Under the slats of a laser cutter, sliding gates lie on top of a 200 mm wide fume duct, and each needs a roof against falling slag and the spent beam. Taking the duct's top and middle as datum, four posts 20 mm square end at a height of 35 mm, at 110 mm to either side and 300 mm to front and rear, each with an M6 thread. The gate's lugs rise to 31 mm within 68 mm of the middle. Table bars pass at 100 mm height, and cross tubes stand 936 mm apart. Beside the duct, the end slopes of the slag hoppers leave 921 mm between them at a height of 35 mm. Fume, 3000 m³/h, must get in beneath the roof along both sides. It wears and is replaced by the user's fitters; 450 a year.

Slag must slide off and not pile up, so the piece is a pitched roof, laser cut and folded from 3 mm S235. The slopes fall 58 mm over 98 mm, about 31°. With the sheet's thickness the peak lies some 96 mm above the duct, just under the table bars.

A flat eave 24 mm wide on each side lies on the posts and takes four M6 screws in 6.6 mm holes, so a worn roof comes off with one key. The overall width of 244 mm covers the duct and the posts.

The length is 916 mm, 10 mm clear of each cross tube and, at the eaves' corners, some 2.5 mm clear of the hoppers' slopes. Less the posts, the two side gaps are 35 x 876 mm each, 0.061 m² together, so the fume enters at about 14 m/s.

The part in build123d (millimetres):

```python
"""Duct ridge. A screwed-on roof over gate and rods that sheds slag and takes the spent beam; the fume goes in under its eaves.
Z = 0 is the eaves' underside on the posts, 35 above the duct's top."""

import math
from collections import defaultdict
from itertools import product as grid
from build123d import *

UP = (0, 0, 1)
BACK = (0, 1, 0)
CUT = Mode.SUBTRACT
CLEARANCE = {3: 3.4, 4: 4.5, 5: 5.5, 6: 6.6, 8: 9, 10: 11, 20: 22}
HEAVY_SHEET = 3


def pm(v, about=0):
    return (about - v, about + v)


def spots(way, x, y, z):
    """Screw places on a grid; way is the side on which the heads lie."""
    return [Plane(p, z_dir=way).location for p in grid(*(v if isinstance(v, tuple) else (v,) for v in (x, y, z)))]


TUBE = 100
BAY = 1036
DUCT = 200
RIDGE_H = 58
RIDGE_EAVE = (98, 122)
RIDGE_POST = (20, 80)
RIDGE_POSTS = spots(UP, pm((DUCT + RIDGE_POST[0]) / 2), pm(300), 0)


def rod(d, z0, z1, at=(Location(),), mode=Mode.ADD):
    """A cylinder along the z axis of each place."""
    with Locations(*[p * Pos(0, 0, (z0 + z1) / 2) for p in at]):
        Cylinder(d / 2, abs(z1 - z0), mode=mode)


def drill(places, d, depth, start=0):
    """Holes that begin start below each screw's head."""
    rod(d, -start, -start - depth, places, CUT)


def clear(places, m, depth, start=0, sunk=0):
    """Clearance holes, with counterbores if the heads are sunk."""
    drill(places, CLEARANCE[m], depth, start)
    if sunk:
        rod({3: 6.5, 4: 8, 5: 10, 6: 11, 8: 15, 10: 18}[m], 0, sunk, places, CUT)


def folded(t, panels, inside, rounds=None):
    """Sheet metal from flat panels, each given by the sharp corners of one surface; the metal lies on the side of the first panel that faces inside.
    A panel is bent from the first one before it with which it shares an edge, at an inner radius of t or the outer one in rounds. Other shared edges are seams."""
    panels = [[Vector(p) for p in panel] for panel in panels]
    sides = lambda p: list(zip(p, p[1:] + p[:1]))
    normal = lambda p: sum((a.cross(b) for a, b in sides(p)), Vector()).normalized()

    def shared(p, q):
        for (i, (a, b)), (j, (c, d)) in grid(enumerate(sides(p)), enumerate(sides(q))):
            e = (b - a).normalized()
            low, high = sorted(((c - a).dot(e), (d - a).dot(e)))
            if max((c - a).cross(e).length, (d - a).cross(e).length) < 0.001 and min(high, (b - a).length) - max(low, 0) > 1:
                return i, j, e, (d - c).dot(e) > 0

    if normal(panels[0]).dot(Vector(inside)) > 0:
        panels[0].reverse()
    setback, bends = defaultdict(float), []
    for k, panel in enumerate(panels):
        neighbours = [m for m in range(k) if shared(panels[m], panel)]
        if neighbours and shared(panels[neighbours[0]], panel)[3]:
            panel.reverse()
        for m in neighbours:
            i, j, e, _ = shared(panels[m], panel)
            angle = math.atan2(normal(panels[m]).cross(normal(panel)).dot(e), normal(panels[m]).dot(normal(panel)))
            radius = (rounds or {}).get(k, 2 * t) - (t if angle < 0 else 0)
            if m == neighbours[0]:
                bends.append((m, i, k, j, e, angle, radius))
            setback[m, i] = setback[k, j] = (radius if m == neighbours[0] else t + 0.2) * math.tan(abs(angle) / 2)
    flats = []
    for k, panel in enumerate(panels):
        inward = [normal(panel).cross((b - a).normalized()) for a, b in sides(panel)]
        corners = []
        for i, corner in enumerate(panel):
            u, v, su, sv = inward[i - 1], inward[i], setback[k, (i - 1) % len(panel)], setback[k, i]
            corners.append(corner + (u * (su - sv * u.dot(v)) + v * (sv - su * u.dot(v))) / (1 - u.dot(v) ** 2))
        flats.append(corners)
    walls = [extrude(Face(Wire.make_polygon(flat)), t, dir=-normal(flat), mode=Mode.PRIVATE) for flat in flats]
    for m, i, k, j, e, angle, radius in bends:
        (a, b), (c, d), n = sides(flats[m])[i], sides(flats[k])[j], normal(flats[m])
        p, q = a + e * max(0, (d - a).dot(e)), a + e * min((b - a).dot(e), (c - a).dot(e))
        axis = Axis(p - n * math.copysign(radius, angle), e * math.copysign(1, angle))
        walls.append(revolve(Face(Wire.make_polygon([p, q, q - n * t, p - n * t])), axis, math.degrees(abs(angle)), mode=Mode.PRIVATE))
    add(walls)


def strip(profile, plane, start, end):
    """The panels of one section between two offsets of its plane."""
    return [[plane.from_local_coords(p) for p in ((*a, start), (*b, start), (*b, end), (*a, end))] for a, b in zip(profile, profile[1:])]


ALONG_Y = Plane((0, 0, 0), (-1, 0, 0), BACK)  # for sections that are symmetric in x

knee, edge = RIDGE_EAVE
with BuildPart() as piece:
    folded(HEAVY_SHEET, strip([(-edge, 0), (-knee, 0), (0, RIDGE_H), (knee, 0), (edge, 0)], ALONG_Y, *pm((BAY - TUBE) / 2 - 10)), UP)
    clear(RIDGE_POSTS, 6, HEAVY_SHEET, -HEAVY_SHEET)

result = piece.part
```
